This is the left side wall of a crane lifter's head. It joins the lifting eye above to a foot plate below and carries half of 6 kN, three times that in the proof test.

Datum: the foot plate's upper face, on the beam's centre line; y to the rear, z up.
- Foot plate: 124 mm along y. Its bolts pull 24 mm outboard of the wall's middle plane.
- Floor, 180 mm deep: underside at z = 19.5.
- Roof, 180 mm deep: top at z = 330.5, outer bends R6.9.
- Eye's bar: 16 mm thick at y = -28, just under the roof.
- Cover screws M5: y = ±75, z = 62.5 and 283.5.
- Siren outside: M4 screws at (-55, 222.5) and (-15, 178.5), 4 mm cable with an 8 mm grommet at (-35, 200.5).
- Handle's socket, welded on outside: 32 mm tube, 130 mm long, along y and centred on y = 0, axis at z = 36.

Indoor use, 200 a year.

Direct pull is small; the bolts' offset sets the thickness. 3 kN x 24 mm = 72 N m bends the wall just above the foot. There it is 104 mm wide and 9.53 mm thick: 72 N m / 1.57 cm³ = 46 MPa, about 140 at three times the load. S235 plate covers that and welds to all its neighbours.

The outline is cut by laser, flat, with no folds. The foot edge is 104 mm wide, which leaves 10 mm of foot plate at each end for the weld to run round. From there the sides flare to the full 180 mm by z = 18.4, 1.1 mm below the floor, so the floor meets the wall over its whole depth. The two top corners are rounded to 6.9 mm to follow the roof's bends, and the two corners where the flare ends have the same radius.

The small holes are drilled: four of 6 mm for the cover screws, two of 4.5 mm for the siren and one of 8 mm for its grommet.

The model, in FreeCAD:

```python
"""Left cheek, drawn flat: x to the rear, y up from the foot plate's upper face, z inward from the wall's outer face."""

import FreeCAD as App
import Part
from FreeCAD import Vector

Z = Vector(0, 0, 1)
SIDES = (-1, 1)
PLATE = 9.53
LIGHT = 3.42
BEAM_TUBE = (80, 4, 9)
BEAM_Z = 260
BEAM_HALF = BEAM_TUBE[0] / 2
BEAM_TOP = BEAM_Z + BEAM_HALF
HEAD_TOP = 640
FLOOR_Z = 329
ROOF_R = 3.5
HEAD_D = 180
CHEEK_FOOT = 104
FOOT_TOP = BEAM_TOP + PLATE
COVER_SCREW_Y = 75
COVER_SCREW_Z = (372, 593)
SIREN_Y = -35
SIREN_Z = 510
SIREN_SCREW_Y = 20
SIREN_SCREW_Z = 22
SENSE_HOLE = 8


def hole(at, way, size, depth):
    """A drilled hole. size is a diameter."""
    return Part.makeCylinder(size / 2, depth, Vector(*at), way)


def corners(width, height, middle=(0, 0)):
    return [(middle[0] + a * width / 2, middle[1] + b * height / 2) for a in SIDES for b in SIDES]


CHEEK_HOLES = [hole((s * COVER_SCREW_Y, z - FOOT_TOP, PLATE), -Z, 6, PLATE) for s in SIDES for z in COVER_SCREW_Z]
SIREN_SCREWS = corners(2 * SIREN_SCREW_Y, 2 * SIREN_SCREW_Z, (SIREN_Y, SIREN_Z))[1:3]
SIREN_HOLES = [hole((SIREN_Y, SIREN_Z - FOOT_TOP, PLATE), -Z, SENSE_HOLE, PLATE), *(hole((y, z - FOOT_TOP, PLATE), -Z, 4.5, PLATE) for y, z in SIREN_SCREWS)]
holes = CHEEK_HOLES + SIREN_HOLES

top, hip = HEAD_TOP - FOOT_TOP, FLOOR_Z - FOOT_TOP - 6
points = [(-CHEEK_FOOT / 2, 0), (CHEEK_FOOT / 2, 0), (HEAD_D / 2, hip), (HEAD_D / 2, top), (-HEAD_D / 2, top), (-HEAD_D / 2, hip)]
blank = Part.Face(Part.makePolygon([Vector(x, y, 0) for x, y in points + points[:1]]))
cheek = blank.extrude(Z * PLATE)
upright = [e for e in cheek.Edges if e.BoundBox.ZLength > PLATE / 2 and e.CenterOfMass.y > 1]
cheek = cheek.makeFillet(ROOF_R + LIGHT, upright)
cheek = cheek.cut(holes)

result = cheek
Part.show(result)
```
